The head of a serving robot stands on a short neck, which this part forms.

- It joins a top deck to a head plate. Both are 4 mm thick, and the gap between them is 75 mm.
- Each has a central 76.3 mm hole and four 4.5 mm holes on a 90 mm circle, at 45 degrees to the direction of travel.
- Two camera leads, 3.5 mm thick, pass down through it with their plugs.
- The head's cover has a 104 mm opening round it.
- When people lift the robot by its head, the neck takes 392 N of tension. A side push of up to 37 N acts 72 mm above its upper end.
- The cameras depend on the head standing square.
- Five a year.

Cables down the middle and a head that must stand square both point to a tube with flat flanged ends. I turn it from thick aluminium 6061 tube, which makes faces and spigots true to one axis.

The bore is 70 mm, so plugs pass without being taken off their leads. A spigot of 76 mm, 2.5 mm long, centres each end in its plate. The flanges are 100 mm across, inside the cover's 104, and 12 mm thick. They are tapped M4 right through on the 90 mm circle, so screws enter from under the deck and from above the head plate, and no nuts are needed inside.

Between the flanges the outside drops to 78 mm, which leaves a 4 mm wall. The side push gives 37 x 147 = 5,400 N mm at the lower end, or 0.3 MPa. The wall is much stronger than the load asks. Both ends are alike, so the neck fits either way up.

CAD program (build123d, mm):

```python
"""Neck tube."""

import math
from build123d import *

LEAD_IN = 0.5
POST_TOP = 649
TOP_DECK_T = 4
TOP_DECK_TOP = POST_TOP + TOP_DECK_T
NECK_D, NECK_PCD, NECK_FLANGE, NECK_WAIST_D, NECK_BORE, NECK_SPIGOT_D, NECK_SPIGOT, NECK_TOP = 100, 90, 12, 78, 70, 76, 2.5, 728


def circle_of(pcd, count, start=0):
    return [(pcd / 2 * math.cos(a), pcd / 2 * math.sin(a)) for a in (math.radians(start + 360 * k / count) for k in range(count))]


def section(points):
    """Half the section of a turned piece, from (diameter, z) or (diameter, z, chamfer)."""
    with BuildSketch(Plane.XZ, mode=Mode.PRIVATE) as half:
        Polygon(*[(d / 2, z) for d, z in chamfered(points)], align=None)
    return half.sketch


def chamfered(points):
    out = []
    for before, (d, z, *size), after in zip(points[-1:] + points[:-1], points, points[1:] + points[:1]):
        for other in (before, after) if size else ():
            length = math.hypot((other[0] - d) / 2, other[1] - z)
            out.append((d + (other[0] - d) * size[0] / length, z + (other[1] - z) * size[0] / length))
        out += [] if size else [(d, z)]
    return out


NECK_SCREWS = circle_of(NECK_PCD, 4, 45)
NECK_L = NECK_TOP - TOP_DECK_TOP
NECK_END = [(NECK_BORE, -NECK_SPIGOT, LEAD_IN), (NECK_SPIGOT_D, -NECK_SPIGOT, LEAD_IN), (NECK_SPIGOT_D, 0), (NECK_D, 0, LEAD_IN), (NECK_D, NECK_FLANGE), (NECK_WAIST_D, NECK_FLANGE)]

with BuildPart() as neck:
    revolve(section(NECK_END + [(d, NECK_L - z, *edge) for d, z, *edge in NECK_END[::-1]]), Axis.Z)
    with Locations(*NECK_SCREWS):
        Hole(2)

result = neck.part
```
